Design the upright for the two rear corners of a light cage that stands on a machine's steel deck and holds its cover panels, in a dry workshop. From the deck, the cage's top lies at 873 mm; rails 30 mm square meet the post's front and its inner side, with their middles at 15 and 858. M5 screws enter the middle of its outer side at 15, 431 and 858 for a side panel and at 116 for a tab of the neighbouring housing, and an earth terminal sits on the front 821 up. The post bears about 100 N of panels and roof, and 80 are needed a year, half of them for the left and half for the right.

The load decides little here: 100 N on the 200 mm² left at a hole is 0.5 MPa. The joints decide the section. S235 square tube of 30 x 30 x 2 matches the rails, so their ends butt flat against it and are welded, and the panels lie on one plane.

A 2 mm wall holds barely more than two turns of an M5 thread. The four screws therefore go into rivet nuts, set in 7 mm holes at 15, 116, 431 and 858 mm; these nuts are 9 mm long and have 26 mm of room inside the tube.

All four holes lie on the centre line of one wall. Turned by half a turn, the same post serves on the left and on the right. It is sawn to 873 mm, and a 3 mm vent at half its length lets the air out during welding.

The part in FreeCAD (millimetres):

```python
"""Rear post."""

import FreeCAD as App
import Part
from FreeCAD import Vector

LEFT = Vector(-1, 0, 0)
BACK = Vector(0, 1, 0)

RIVET_NUT_D = 7
DECK_Z = 624
TUBE_VENT = 3
TUBE_CORNER = 1.5
CAGE, CAGE_WALL, CAGE_TOP = 30, 2, 1497
CAGE_ZS = (DECK_Z + CAGE / 2, CAGE_TOP - CAGE / 2)
PANEL_MID_Z = 1055
TAB_Z = 740
POST_NUT_ZS = (*CAGE_ZS, PANEL_MID_Z, TAB_Z)


def block(half, length, radius):
    """A square bar standing on the origin; radius rounds its upright edges."""
    box = Part.makeBox(2 * half, 2 * half, length, Vector(-half, -half, 0))
    uprights = [e for e in box.Edges if e.BoundBox.ZLength > length / 2]
    return box.makeFillet(radius, uprights)


def drill(shape, way, points, d, depth):
    return shape.cut([Part.makeCylinder(d / 2, depth, point, way) for point in points])


def square_tube(side, wall, length):
    """With a vent at half its length, for the welding."""
    outer = block(side / 2, length, TUBE_CORNER * wall)
    inner = block(side / 2 - wall, length, (TUBE_CORNER - 1) * wall)
    return drill(outer.cut(inner), BACK, [Vector(0, -side / 2, length / 2)], TUBE_VENT, wall)


post = square_tube(CAGE, CAGE_WALL, CAGE_TOP - DECK_Z)
post = drill(post, LEFT, [Vector(CAGE / 2, 0, z - DECK_Z) for z in POST_NUT_ZS], RIVET_NUT_D, CAGE_WALL)

result = post
Part.show(result)
```
